A flap covers a mower's keypad and height knob. Datum: its hinge axis, which lies across the mower under the shell; x forward, z up, in millimetres.
- Hinge: two 4 mm pins, y ±28.5 to ±60.5. It opens upward by 90°. A spring round one pin, at y 48 to 61, bears on the flap's arm and lifts the flap once it is free.
- The shell is closed over the hinge but for two slots: x −42 to −19, y ±38.3 to ±47.7.
- Opening to cover: x −225 to −34, y up to ±66 at its rim. The shell's rim round it rises from z 21 in front to 44 at the back.
- Knob: 54 across, at x −163, top at z 23.
- Latch: a stop paddle's front edge at x −246.5, underside at z 54.3, holds the flap down until pressed.
- A sensor's end at x −239, y −44.5, z 51 must find a 6 x 3 magnet within 8 mm.
- Status lamps should show through.
- Behind the flap, from x −239 back, a fixed console carries its arched section on, across a seam of 1.2 mm. Together they form the canopy.
- Rain, sun, knocks; 40,000 a year.

Lamps must show through and a kick must not shatter it, so the flap is tinted polycarbonate, 2.6 mm thick and arched for stiffness. The grade must be UV-stabilised, or the sun turns it yellow and brittle.

The hinge lies under a closed shell, so two arms reach down to it. They curve about the hinge axis, between radii of 26 and 33.7 mm, and so pass through the same short slots at every angle. A straight arm would need a slot as long as its swing. The arms are about 7 mm thick. A groove from outside and a pocket from behind core them out against sink marks, and two stays spread each root into the skin. Left solid, the spokes from the arms to the eyes would be 7.2 by 7 mm beside a skin of 2.6 mm, and the last 11 mm of each arm, where its spoke joins, would be as thick. This would invite voids and slow the cooling. So both are cored from outside too: the arm's groove runs on to the spoke and meets a groove there, 2.2 mm wide and 4 mm deep, that ends 2.5 mm short of the pin's hole. It leaves walls of about 2.5 mm beside it. Their eyes are 4.25 mm for the pins.

At the rear a tongue about 24 mm wide reaches nearly 2 mm under the paddle's edge with 0.3 mm of play, so pressing the paddle lets it go. Beside it a small round socket holds the magnet close to the sensor. At the front and sides the rim lies 0.2 mm over the shell, outside the opening; at the back this grows to 0.5 mm while the spring holds the tongue up against the paddle. The flap's back is open toward the console. So it sheds most of the rain but doesn't seal: some drips in through the seam, and keypad and knob need seals of their own.

The model, in build123d:

```python
"""Lid: the flap. Here x starts at the mower's rear axle and z at the lawn, so the hinge axis lies at x 283, z 203."""

import functools
import math
from bisect import bisect
from build123d import *

CANOPY_WALL = 2.6
SHELL_ROWS = [
    (-185, 230, 77, 230, 93, 236, 113, 232, 124, 219, 142, 221, 170, 215),
    (-135, 236.5, 79, 236.5, 95, 242, 118, 238, 130, 226, 147, 229, 174, 222.5),
    (-60, 244.5, 81, 244.5, 96, 248.5, 125, 244, 136, 232, 152, 235, 176.5, 230),
    (0, 247, 81, 247, 96, 249.5, 127, 245, 138, 232, 154, 235, 177, 231),
    (45, 247, 80, 247, 95, 248, 128, 243, 139, 228, 154, 229, 177, 220),
    (80, 245.5, 78.5, 245.5, 93, 245, 128, 241, 140, 222, 153, 215, 176, 198),
    (105, 243.5, 77, 243.5, 91, 242, 127, 239, 142, 217, 156, 196, 174.5, 166),
    (130, 241, 75, 241, 89, 239, 126, 236, 144, 212, 161, 178, 172, 133),
    (160, 238, 72.5, 238, 86, 235, 124, 232, 143, 206, 160, 166, 169, 122),
    (220, 229, 66, 229, 79, 225, 119, 221, 137, 196, 155, 160, 163, 120),
    (270, 220.5, 60, 220.5, 73, 215.5, 114, 210.5, 131, 187, 148, 155, 157, 120),
    (290, 214, 58, 212.5, 71, 211.5, 112, 206, 128, 183, 145, 153, 154.5, 120),
    (335, 204, 55, 202.2, 68, 201, 107, 196, 122, 174, 138, 148, 148, 121),
    (381, 190, 52, 188.4, 65, 187.4, 101, 184, 114, 165, 128, 144, 139, 121),
    (420, 175, 50, 173.5, 62, 172.8, 95, 171, 106, 156, 119, 139, 130, 121)]
CANOPY_ROWS = [(-185, 76, 52, 246), (-147, 78, 52, 252.5), (-60, 80, 53, 261.5), (0, 80, 53, 264), (45, 79, 52.5, 263.5),
               (114, 75.5, 51, 257), (184, 69, 50.5, 247), (258, 60.5, 50, 234.5), (290, 56, 48, 228.5)]
LID_SEAM = 45
SEAM = 0.6
LID_NOSE = 271
LID_PIVOT = (283, 203)
HATCH_PIVOT = (-45, 256)
ARM_Y = 39.5
ARM_T = {LID_PIVOT: 7, HATCH_PIVOT: 5.6}
LID_ARM_END = 245.4
STOP_FRONT = 36.5
STOP_W = 33
RAMP_END = 60
LID_MAGNET = (51, -44.5, 252)
COVE = 1.2
ROOT = 0.8
SIDES = (-1, 1)
X_WAY = Plane(origin=(0, 0, 0), x_dir=(0, 1, 0), z_dir=(1, 0, 0))  # sketch (y, z), grows along x
Y_WAY = Plane(origin=(0, 0, 0), x_dir=(0, 0, 1), z_dir=(0, 1, 0))  # sketch (z, x), grows along y


def tan(degrees):
    return math.tan(math.radians(degrees))


def polar(r, degrees, about=(0, 0)):
    return about[0] + r * math.cos(math.radians(degrees)), about[1] + r * math.sin(math.radians(degrees))


def rect(x0, x1, y0, y1, r=0):
    return [(x0, y0, r), (x1, y0, r), (x1, y1, r), (x0, y1, r)]


def bar(a, b, width):
    """The outline of a rib from a to b."""
    side = (Vector(b) - Vector(a)).normalized().cross(Vector(0, 0, width / 2))
    return [tuple(p)[:2] for p in (Vector(a) + side, Vector(b) + side, Vector(b) - side, Vector(a) - side)]


def mirrored(half):
    """A whole outline from its half at positive first coordinates."""
    return half + [(-p[0], *p[1:]) for p in half[::-1]]


def outline(points, z=0, grow=0):
    """A closed sketch through corners (u, v) or (u, v, radius), offset outward by grow."""
    if sum(a[0] * b[1] - a[1] * b[0] for a, b in zip(points, points[1:] + points[:1])) < 0:
        points = points[::-1]
    corners = []
    for a, p, b in zip(points[-1:] + points, points, points[1:] + points[:1]):
        u, v = Vector(p[0] - a[0], p[1] - a[1]).normalized(), Vector(b[0] - p[0], b[1] - p[1]).normalized()
        turn = math.atan2(u.cross(v).Z, u.dot(v))
        at = Vector(p[0], p[1], z) + Vector(u.Y + v.Y, -u.X - v.X) * (grow / (1 + u.dot(v)))
        if len(p) > 2 and p[2]:
            r = max(p[2] + math.copysign(1, turn) * grow, 0.3)
            run = r * math.tan(abs(turn) / 2)
            corners.append((at - u * run, at + (v - u).normalized() * r * (1 / math.cos(turn / 2) - 1), at + v * run))
        else:
            corners.append((at,))
    edges = []
    for this, following in zip(corners, corners[1:] + corners[:1]):
        if len(this) == 3:
            edges.append(Edge.make_three_point_arc(*this))
        edges.append(Edge.make_line(this[-1], following[0]))
    return Wire(edges)


def ruled(first, last):
    """A straight loft between two like sketches, with true planes for its flat sides."""
    faces = Solid.make_loft([first, last], ruled=True).faces()
    straight = lambda f: f.geom_type == GeomType.BSPLINE and f.is_planar
    return Solid(Shell([Face(Wire.make_polygon([e.position_at(0) for e in f.outer_wire().order_edges()])) if straight(f) else f for f in faces]))


def pad(points, z0, z1, draft=1.0, grow=0, on=None):
    """A sketch at z0, extruded to z1 and narrowing on the way by the draft."""
    if draft:
        solid = ruled(outline(points, z0, grow), outline(points, z1, grow - abs(z1 - z0) * tan(draft)))
    else:
        solid = Solid.extrude(Face(outline(points, z0, grow)), (0, 0, z1 - z0))
    return solid.transform_shape(on.reverse_transform) if on else solid


def across(points, y0, y1, draft=0, grow=0):
    """A side view (x, z), extruded from y0 to y1."""
    return pad([(p[1], p[0], *p[2:]) for p in points], y0, y1, draft, grow, Y_WAY)


def turned(profile, at=(0, 0), on=None):
    """A profile (r, z), revolved about the upright through at."""
    face = Face(outline(profile).transform_shape(Plane.XZ.reverse_transform))
    solid = Solid.revolve(face, 360, Axis.Z).transform_shape(Plane((*at[:2], 0)).reverse_transform)
    return solid.transform_shape(on.reverse_transform) if on else solid


def peg(at, d, z0, z1, draft=0.0, on=None):
    """A round feature of diameter d at z0, narrowing to z1 by the draft."""
    return turned([(0, z0), (d / 2, z0), (d / 2 - abs(z1 - z0) * tan(draft), z1), (0, z1)], at, on)


def carved(solid, faces, wall=0.0):
    """The solid, trimmed by planes (point, outward normal) that lie wall further in."""
    for point, normal in faces:
        solid = solid.split(Plane(Vector(point) - Vector(normal).normalized() * wall, z_dir=normal), Keep.BOTTOM)
    return solid


def inside_corners(solid, where=lambda at: True, hollow=False):
    """The edges along which two faces of a solid, or of a hollow, meet in a sharp inside corner; where picks among them by their middles."""
    first, found = {}, []
    for face in solid.faces():
        for edge in face.edges():
            other, at = first.setdefault(edge, face), edge @ 0.5
            if other is not face and where(at) and face.normal_at(at).cross(other.normal_at(at)).dot(edge % 0.5) * (1 if hollow else -1) > 0.6:
                found.append(edge)
    return found


def both(faces):
    """Planes on the left side, and their mirror images."""
    return faces + [((p[0], -p[1], p[2]), (n[0], -n[1], n[2])) for p, n in faces]


def bow(x, z, radius, lean=0.0, wall=0.0):
    """What lies behind a front that is curved in plan and leans back; a negative radius faces the tail."""
    way, r = math.copysign(1, radius), abs(radius) - wall / math.cos(math.radians(lean))
    return turned([(0, 0), (r + z * tan(lean), 0), (r + (z - 300) * tan(lean), 300), (0, 300)]).rotate(Axis.Z, 90 + 90 * way).translate((x - radius, 0, 0))


def row_at(rows, x):
    """The row at x, on curves that pass through the given rows and never overshoot them."""
    k = min(max(bisect([r[0] for r in rows], x) - 1, 0), len(rows) - 2)
    rate = lambda i, c: (rows[i + 1][c] - rows[i][c]) / (rows[i + 1][0] - rows[i][0])

    def slope(i, c):
        p, q = rate(max(i - 1, 0), c), rate(min(i, len(rows) - 2), c)
        return 2 * p * q / (p + q) if p * q > 0 else 0

    h = rows[k + 1][0] - rows[k][0]
    t = (x - rows[k][0]) / h
    return [(1 + 2 * t) * (1 - t) ** 2 * rows[k][c] + t * (1 - t) ** 2 * h * slope(k, c) + t * t * (3 - 2 * t) * rows[k + 1][c] + t * t * (t - 1) * h * slope(k + 1, c) for c in range(1, len(rows[0]))]


def inset(section, x, wall):
    """The half section at x, from its crown outward, moved in by a wall that is measured square to the skin."""
    here, ahead, behind = ([Vector(p) for p in section(x + step)] for step in (0, 4, -4))
    normals = [Vector(0, 1)] + [Vector(a.Y - b.Y, b.X - a.X).normalized() for a, b in zip(here, here[1:])]
    out = []
    for k, p in enumerate(here):
        m, n = (normals[0], normals[0]) if k == 0 else (normals[k], normals[min(k + 1, len(here) - 1)])
        drift = (ahead[k] - behind[k]).dot((m + n).normalized()) / 8
        out.append(p - (m + n) * (wall * math.hypot(1, drift) / (1 + m.dot(n))))
    return [(p.X, p.Y) for p in out]


def swept(section, stations, wall, flank=None):
    """A smooth loft through sections: an arched crown, straight facets, and a curved flank from the point numbered flank."""
    wires = []
    for x in stations:
        half = inset(section, x, wall)
        edges = [Edge.make_bezier((x, -half[1][0], half[1][1]), (x, 0, 2 * half[0][1] - half[1][1]), (x, *half[1]))]
        for s in SIDES:
            points, k = [(x, s * y, z) for y, z in half], 1
            while k < len(points) - 1:
                step = 3 if k == flank else 1
                edges.append(Edge.make_bezier(*points[k:k + step + 1]))
                k += step
        wires.append(Wire([*edges, Edge.make_bezier((x, -half[-1][0], half[-1][1]), (x, *half[-1]))]))
    return Solid.make_loft(wires)


def above(x, z, fall=0.04):
    return [((x, 0, z), (fall, 0, 1))]


def canopy_section(x):
    seat, y, z = row_at(CANOPY_ROWS, x)
    base = row_at(SHELL_ROWS, min(x, 270))[2] - 0.17 * max(x - 270, 0)
    return [(0, z + 1.6), (y - 8, z + 1), (y, z), (seat, base + 2), (seat + 0.5, base - 10)]


@functools.cache
def canopy_body(wall):
    return swept(canopy_section, range(-185, 291, 25), wall)


@functools.cache
def canopy_seat(gap=0.2):
    """What lies under the canopy's rim."""
    line = [(x, -100, row_at(SHELL_ROWS, min(x, 270))[2] - 0.17 * max(x - 270, 0) + gap) for x in range(-185, 296, 20)]
    return Solid.extrude(Face(Wire([Edge.make_spline(line), *Wire.make_polygon([line[-1], (295, -100, 90), (-185, -100, 90), line[0]], close=False).edges()])), (0, 200, 0))


def arm_blade(pivot, side, grow=0.0):
    """The slab that an arm is cut from, thinning downward."""
    return pad(rect(pivot[0] - 60, pivot[0] + 60, side * ARM_Y, side * (ARM_Y + ARM_T[pivot])), pivot[1] + 45, pivot[1] - 45, 0.6, 45 * tan(0.6) + grow)


def hinge_arm(pivot, radii, roots, last, side, back=-0.7):
    """A curved arm round the pivot with its spoke and knuckle; from the angles in roots its two edges run straight up, the inner one leaning back by so many degrees."""
    point = lambda r, angle: Vector(*polar(r, angle, pivot)[::-1])
    edges = [Edge.make_three_point_arc(*(point(r, a) for a in (root, (root + last) / 2, last))) for r, root in zip(radii, roots)]
    tops = [Vector(pivot[1] + 42, (edge @ 0).Y - (pivot[1] + 42 - (edge @ 0).X) * tan(lean)) for edge, lean in zip(edges, (back, 0.7))]
    ends = Wire.make_polygon([edges[0] @ 0, *tops, edges[1] @ 0], close=False).edges()
    face = Face(Wire([*edges, *ends, Edge.make_line(edges[0] @ 1, edges[1] @ 1)]))
    face = face.fuse(Face(outline(bar(tuple(point(0, 0))[:2], tuple(point(radii[0] + 2, last - 8))[:2], 7.2))), Face(Wire.make_circle(3.65, Plane(point(0, 0))))).clean()
    return Solid.extrude(face.faces()[0].translate((0, 0, -60)), (0, 0, 120)).transform_shape(Y_WAY.reverse_transform) & arm_blade(pivot, side)


def arm_channel(side):
    """The groove that cores out a lid's arm from outside."""
    floor, mouth = side * (ARM_Y + 3), side * (ARM_Y + 9)
    groove = turned([(28.7, floor, ROOT), (31, floor, ROOT), (31.2, mouth), (28.5, mouth)], LID_PIVOT[::-1], Y_WAY)
    return groove & across([LID_PIVOT, *[polar(45, a, LID_PIVOT) for a in (147, 190, 240)]], side * ARM_Y, side * 60, -2)


def spoke_channel(side):
    """The groove that cores out an arm's spoke from outside and runs into the arm's own groove."""
    floor, mouth = side * (ARM_Y + 2.9), side * (ARM_Y + 8)
    way = polar(1, LID_ARM_END - 8)
    spoke = Plane(origin=(LID_PIVOT[0], 0, LID_PIVOT[1]), x_dir=(0, 1, 0), z_dir=(way[0], 0, way[1]))  # sketch (y, across the spoke), grows away from the pin
    groove = pad([(floor, -1.1, ROOT), (floor, 1.1, ROOT), (mouth, 1.3), (mouth, -1.3)], 0, 29.8, 0, on=spoke)
    return groove - peg(LID_PIVOT[::-1], 9.5, side * ARM_Y, side * 60, 2, Y_WAY)  # leaves 2.5 mm round the pin's hole


def arm_pocket(side, grow=0.0):
    """The hollow that cores out an arm's root from behind, between its two stays."""
    y = side * (ARM_Y + ARM_T[LID_PIVOT] / 2)
    return pad(rect(y - 1.2, y + 1.2, 222.8, 230), 260, 250, -1, grow, X_WAY)


@functools.cache
def lid_body(wall):
    lean, r = 28, 250
    ends = carved(bow(LID_NOSE, 221, r, lean, wall), both([((262, 59.5, 221), (0.62, 0.62, 0.48))]), wall)
    ramp = pad(rect(STOP_FRONT + 1, RAMP_END, -STOP_W - 1, STOP_W + 1), 254 - wall, 275, 2, -wall)
    return (canopy_body(wall) & ends).fuse(carved(ramp, above(STOP_FRONT + 1, 268.2, 0.13), wall))


@functools.cache
def make_lid():
    plan = mirrored([(100, 300), (100, LID_SEAM + SEAM), (STOP_W + 1.2, LID_SEAM + SEAM), (STOP_W + 1.2, STOP_FRONT + 0.9)])
    room = lid_body(CANOPY_WALL).solid()
    with BuildPart() as part:
        add(lid_body(0))
        add(room.fillet(COVE, inside_corners(room, lambda at: at.X > LID_SEAM and at.Z > LID_PIVOT[1] + 10, True)), mode=Mode.SUBTRACT)
        add(canopy_seat(), mode=Mode.SUBTRACT)
        add(pad([(x, y) for y, x in plan], 200, 290, 0.6, 0.6), mode=Mode.INTERSECT)
        add(across([(STOP_FRONT - 2, 257), (STOP_FRONT - 2, 256.2), (STOP_FRONT + 0.6, 254), (STOP_FRONT + 3.4, 254), (STOP_FRONT + 3.4, 264), (STOP_FRONT + 0.9, 264), (STOP_FRONT + 0.8, 257)], -20, 20) & pad(rect(30, 45, -12.5, 12.5), 264, 254, 3))  # the tongue that the paddle holds
        add([hinge_arm(LID_PIVOT, (26, 33.7), (132, 143), LID_ARM_END, s) & lid_body(1).fuse(canopy_seat(-4)) for s in SIDES])
        stay = carved(pad([(220, -0.75), (259, -1.15), (259, 1.15), (220, 0.75)], 244, 222, 0.55), [((257, 0, 223.5), (-0.44, 0, -1))])
        add([stay.translate((0, s * (ARM_Y + y))) & lid_body(1) for s in SIDES for y in (1, ARM_T[LID_PIVOT] - 1)])  # they spread the arm's root
        foot = LID_MAGNET[2]
        add(turned([(3.08, foot), (4.5, foot), (4.65, 262.6), (2.6, 262.6), (2.7, foot + 3), (3.08, foot + 3)], LID_MAGNET))  # holds the magnet that tells that the lid is shut
        add([cut(s) for cut in (arm_channel, spoke_channel, arm_pocket) for s in SIDES] + [peg(LID_PIVOT[::-1], 4.25, -60, 60, on=Y_WAY)], mode=Mode.SUBTRACT)
    return part.part


result = make_lid()
```
